- Upper skin and electronics deck of a drone's centre frame. It must lift off for repairs.
- Datum: centre; y along the body. Arms every 60 degrees from 30.
- Arm roots, M6 screws 42 mm to each side: 352, 390 and 428 mm out on the 90 and 270 arms; 212, 251 and 290 mm on the others.
- M8 screws at ±188, ±320. M5 spacers at radius 170 every 60 degrees from 0, at ±250, 0 and at ±130, ±270.
- Webs 3 mm thick, with 25 mm tabs: at ±176, ±353, falling 38 degrees outwards, tabs 112.5 mm apart; at ±278, 0, along y, 85 mm apart.
- Twelve fuses beneath, 55 × 18 mm, lie along the arms, centred 139 mm out and 24 mm aside. Changed from above, like the switchgear in the middle.
- Electronics: 20 M3 screws, four M4 dampers at ±60, ±100.
- Cables rise from below at ±192, 0 and at -249, -62. A busbar's M4 screw beneath, at 120, 0, is reached from above.
- Housing: ±303 × ±473 inside, corners rounded.
- Load: 7.4 kN in-plane from each arm.
- 30 a year.

The arms' bending reaches this plate as push and pull in its own plane, so a flat sheet is enough. Across one arm root, 96 mm wide less two holes, 3 mm of 6061 sees 30 MPa. The thickness also gives an M3 thread six turns, so those screws need no nuts.

The outline is an eight-sided 576 × 886 mm. It covers the outermost arm screws and stays inside the housing.

The frame's screws pass with clearance and there are no dowel holes, so the plate drops on and lifts off without binding. The webs' tabs enter slots with 0.4 mm of play.

Twelve slots of 64 × 22 mm let each fuse out without removing the plate. A hexagonal opening, 200 mm over its corners before rounding, gives access to the switchgear. Further 12 mm holes pass cables, and one passes a driver to the busbar screw.

With so many openings in one flat piece, laser cutting is the natural process. The M3 threads, anodising and four pressed-in M4 nuts for the dampers follow.

The part in build123d (millimetres):

```python
"""Top plate. It has no dowel holes, and lifts off again; each branch fuse is changed through its slot."""

import math
from build123d import *

FOLD_R = 420  # centre to the faces of the folding joints
ARMS = {90: (0, 177, 34), 270: (0, 21, 74), 30: (1, 38, 87), 150: (-1, 171, 158), 210: (1, 96, 95), 330: (-1, 45, 28)}
CLEAR = {3: 3.4, 4: 4.5, 5: 5.5, 6: 6.6, 8: 9}
BLOCK_BOLTS = (-208, -169, -130)
ROOT_BOLTS = (-68, -30, 8)
BOLT_Y = 42
PLATE_T = 3
PLATE_CORNERS, ACCESS_R = ((288, 280), (78, 443)), 100
LONG_WEB, SHORT_WEB = (176, 353, -38, 225), (278, 0, 90, 170)  # x, y, bearing, length
TAB_L = 25
TAB_PLAY = 0.4
STANDOFF_R = 170
SIDE_STANDOFF_X = 250
PILLAR_AT = (130, 270)
DRIVER_HOLE_D = 12
FUSE_SLOT = (64, 22)
CLINCH_HOLE_D = {4: 5.4, 5: 6.4}
SIGNAL_HOLE_D, ARM_WAY_R, SERVO_WAY, PACK_WAY = 12, (130, 165), (192, 0), (-192, 0)
FEED_WAY, ARMING_WAY, SENSOR_WAY = (140, -185), (62, 128), (-62, -128)
RADAR_AT = (-264, -70)
POST_AT = (188, 320)
BUS_R = 120
BRANCH_FUSE_AT = (139, 24)
UNITS = {"Converter": (70, 44, 22, [(-195, -255), (195, -255)]), "Satellite receiver": (60, 44, 16, [(-195, 255), (195, 255)]),
         "Radio": (70, 80, 26, [(0, -290)]), "Control receiver": (46, 30, 12, [(0, 290)])}
EAR_OUT = 5
DAMPER_AT = (60, 100)
BOARD_HOLES = (110, 60)
BOARD_Y = 208


def polar(radius, angle):
    return radius * math.cos(math.radians(angle)), radius * math.sin(math.radians(angle))


def turned(point, angle):
    return polar(math.hypot(*point), math.degrees(math.atan2(point[1], point[0])) + angle)


def corners(x, y):
    return [(x, y), (-x, y), (-x, -y), (x, -y)]


def block_screws(bearing):
    return [turned((FOLD_R + x, y), bearing) for x in (BLOCK_BOLTS if ARMS[bearing][0] else ROOT_BOLTS) for y in (-BOLT_Y, BOLT_Y)]


def at_branches(spot, z=0):
    """A place for each of the twelve drives, with X along its arm."""
    return [Rot(0, 0, bearing) * Pos(spot[0], s * spot[1], z) for bearing in ARMS for s in (1, -1)]


def unit_screws(x, y, length):
    return [(x, y + s * (length / 2 + EAR_OUT)) for s in (-1, 1)]


def board_screws(y):
    return [(u, y + v) for u, v in corners(BOARD_HOLES[0] / 2, BOARD_HOLES[1] / 2)]


LONG_WEBS = [(x, y, math.copysign(1, x * y) * LONG_WEB[2]) for x, y in corners(*LONG_WEB[:2])]
SHORT_WEBS = [(s * SHORT_WEB[0], *SHORT_WEB[1:3]) for s in (-1, 1)]
PLAIN_STANDOFFS = [polar(STANDOFF_R, 60 * k) for k in range(6)] + [(s * SIDE_STANDOFF_X, 0) for s in (-1, 1)]
STANDOFFS = PLAIN_STANDOFFS + corners(*PILLAR_AT)
RADAR_WAY = (RADAR_AT[0] + 15, RADAR_AT[1] + 8)
ARM_WAYS = {bearing: polar(ARM_WAY_R[abs(side)], bearing) for bearing, (side, _, _) in ARMS.items()}
THROUGH_WAYS, TOP_WAYS = [SERVO_WAY, PACK_WAY, RADAR_WAY], [*ARM_WAYS.values(), FEED_WAY, (-FEED_WAY[0], FEED_WAY[1]), ARMING_WAY, SENSOR_WAY]
RING_TAP = (BUS_R, 0)
TOP_PLATE_THREADS = {3: [p for length, _, _, spots in UNITS.values() for x, y in spots for p in unit_screws(x, y, length)]
                     + board_screws(-BOARD_Y) + board_screws(BOARD_Y)}


def holes(*sets):
    """Cuts round holes out of the open sketch: pairs of a diameter and its places."""
    for d, spots in sets:
        with Locations(*spots):
            Circle(d / 2, mode=Mode.SUBTRACT)


def plate_outline():
    """The plate's outline, with block and standoff holes, slots for the webs' tabs and three cable holes."""
    with BuildSketch(mode=Mode.PRIVATE) as plate:
        points = [p for corner in PLATE_CORNERS for p in corners(*corner)]
        Polygon(*sorted(points, key=lambda p: math.atan2(p[1], p[0])), align=None)
        fillet(plate.vertices(), 15)
        holes((CLEAR[6], [p for bearing in ARMS for p in block_screws(bearing)]), (CLEAR[5], STANDOFFS), (SIGNAL_HOLE_D, THROUGH_WAYS))
        for webs, length in ((LONG_WEBS, LONG_WEB[3]), (SHORT_WEBS, SHORT_WEB[3])):
            with Locations(*(Location((x, y, 0), a) for x, y, a in webs)), GridLocations(length / 2, 1, 2, 1):
                Rectangle(TAB_L + TAB_PLAY, PLATE_T + TAB_PLAY, mode=Mode.SUBTRACT)
    return plate.sketch


with BuildPart() as plate:
    with BuildSketch():
        add(plate_outline())
        with BuildSketch(mode=Mode.SUBTRACT) as access:
            RegularPolygon(ACCESS_R, 6)
            fillet(access.vertices(), 15)
        holes((CLEAR[8], corners(*POST_AT)), (SIGNAL_HOLE_D, TOP_WAYS), (DRIVER_HOLE_D, [RING_TAP]), (CLINCH_HOLE_D[4], corners(*DAMPER_AT)),
              *TOP_PLATE_THREADS.items())
        with Locations(*at_branches(BRANCH_FUSE_AT)):
            SlotOverall(*FUSE_SLOT, mode=Mode.SUBTRACT)
    extrude(amount=PLATE_T)

result = plate.part
```
